- Carries the printed rating and serial code of a small plug-in module, readable from above.
- It goes on a flat, nickel-plated metal roof. Datum: the tip of a V-shaped edge at the roof's front, on the centreline.
- From that tip, the edge of the surrounding metal runs back and out on each side, reaching 6.1 mm from the centreline 4.8 mm further back.
- Behind the V, the flat is 9.7 wide, with a groove along each side that must stay uncovered. The flat ends 36.8 behind the datum.
- The surrounding metal stands 0.65 above the flat; the label must stay below it, since the module slides into a close cage.
- Case temperature up to 70 °C, handled with bare fingers.
- 200,000 a year, with print that varies by wavelength.

Adhesive polyester film takes print and stands 70 °C, and at 0.1 thick it lies well below the surrounding metal, so the cage cannot scrape it.

The outline follows the flat to give the print the most room. It is 9.2 wide, which leaves 0.25 to the groove on each side for placing by hand. The front is pointed to match the V, so the label cannot be put on back to front without it showing.

All five corners are rounded at 1.4. Sharp corners would lift first under a finger, and a bent steel rule cuts round ones easily. The rounding takes about 0.4 off the point and leaves a length of about 34.7.

One steel-rule die cuts every version; only the print changes.

The part in CadQuery (millimetres):

```python
"""Label, about its point before rounding, which lies 1.0 behind the tip of the roof's V.

x runs back along the roof; the adhesive side is at z = 0.
"""

import cadquery as cq

LABEL_L = 35.1
LABEL_W = 9.2
LABEL_POINT = 3.9
LABEL_R = 1.4
LABEL_T = 0.1
LABEL_OUTLINE = [(0, 0), (LABEL_POINT, -LABEL_W / 2), (LABEL_L, -LABEL_W / 2), (LABEL_L, LABEL_W / 2), (LABEL_POINT, LABEL_W / 2)]

label = (
    cq.Workplane("XY")
    .polyline(LABEL_OUTLINE)
    .close()
    .extrude(LABEL_T)
    .edges("|Z")
    .fillet(LABEL_R)
)

result = label
```
